- Weather cover over a laser and a detector on the back of an outdoor turret. It lifts off upward for service.
- All heights are from the shoulder of the foot on which it stands.
- Foot: round spigot, 173.6 mm across up to 7.5 and 171.6 from there to 20. An O-ring of 2.5 mm cord lies in a groove at 14 to 17.2 with a 167.9 floor, so it stands out to 172.9 before the cover goes on.
- Six radial M3 threads in the foot, every 60 degrees, at height 4.5.
- Contents: inside a radius of 80, up to height 117 with their fibres.
- Someone may lean on the top with 200 N.
- Rain (IP54), sun, -20 to +55 °C.
- 12 a year.

A round, closed can with one open end suits spinning: a single former is cheap enough for twelve a year, and there is no seam to leak. I use 2 mm of 5052, ordered annealed (5052-O): a blank of about 335 mm has to come in to 176, and sheet already hardened to H32 is apt to crack on the way. The wall hardens as it is spun. The flat top stays soft, but 200 N from a palm 80 mm across stress it to less than 50 MPa, and soft 5052 yields at 65.

Inside it is 172 mm, which squeezes the O-ring from 2.5 to 2.05 mm. The screw holes are the danger, since their edges would cut the ring on its way in. So the lowest 8 mm flare to 174 inside, 0.5 clear of the ring all round. The six holes sit in that flare, and a cone from 8 to 12 mm then leads the ring in gently.

The can is 121 high, which leaves 2 mm over the fibres. With 200 N in its middle the flat top gives 0.6 mm if its edge is held stiff and 1.4 mm if it is free, so it stays off them. A 10 mm radius joins top and wall, easy for the metal to flow round.

The part in OpenSCAD (millimetres):

```openscad
// Canister, open end down. The shoulder of the foot, from which the brief counts heights, is at z = 34.

$fn = 96;
eps = 0.01;

CLEAR_3 = 3.4;
CAN_D = 176;
CAN_TOP = 155;
CAN_T = 2;
CAN_EDGE = 10;
CAN_SHOULDER = 34;
// rim and screw holes pass the O-ring untouched; the cone leads it in
CAN_FLARE = 1;
CAN_CONE = [42, 46];
CAN_SCREW_ANGLES = [0:60:300];
CAN_SCREW_Z = CAN_SHOULDER + 4.5;

module half(inset, bottom) {
    r = CAN_D / 2 - inset;
    top = CAN_TOP - inset;
    edge = CAN_EDGE - inset;
    polygon(concat(
        [
            [0, bottom],
            [r + CAN_FLARE, bottom],
            [r + CAN_FLARE, CAN_CONE[0]],
            [r, CAN_CONE[1]]
        ],
        [for (a = [0:3.75:90]) [r - edge + edge * cos(a), top - edge + edge * sin(a)]],
        [[0, top]]
    ));
}

module drill(d, depth) {
    for (a = CAN_SCREW_ANGLES)
        rotate([0, 0, a])
            translate([CAN_D / 2 + CAN_FLARE - depth, 0, CAN_SCREW_Z])
                rotate([0, 90, 0])
                    cylinder(d = d, h = depth + eps);
}

difference() {
    rotate_extrude($fn = 360)
        difference() {
            half(0, CAN_SHOULDER);
            half(CAN_T, CAN_SHOULDER - eps);
        }
    drill(CLEAR_3, 2 * CAN_T);
}
```
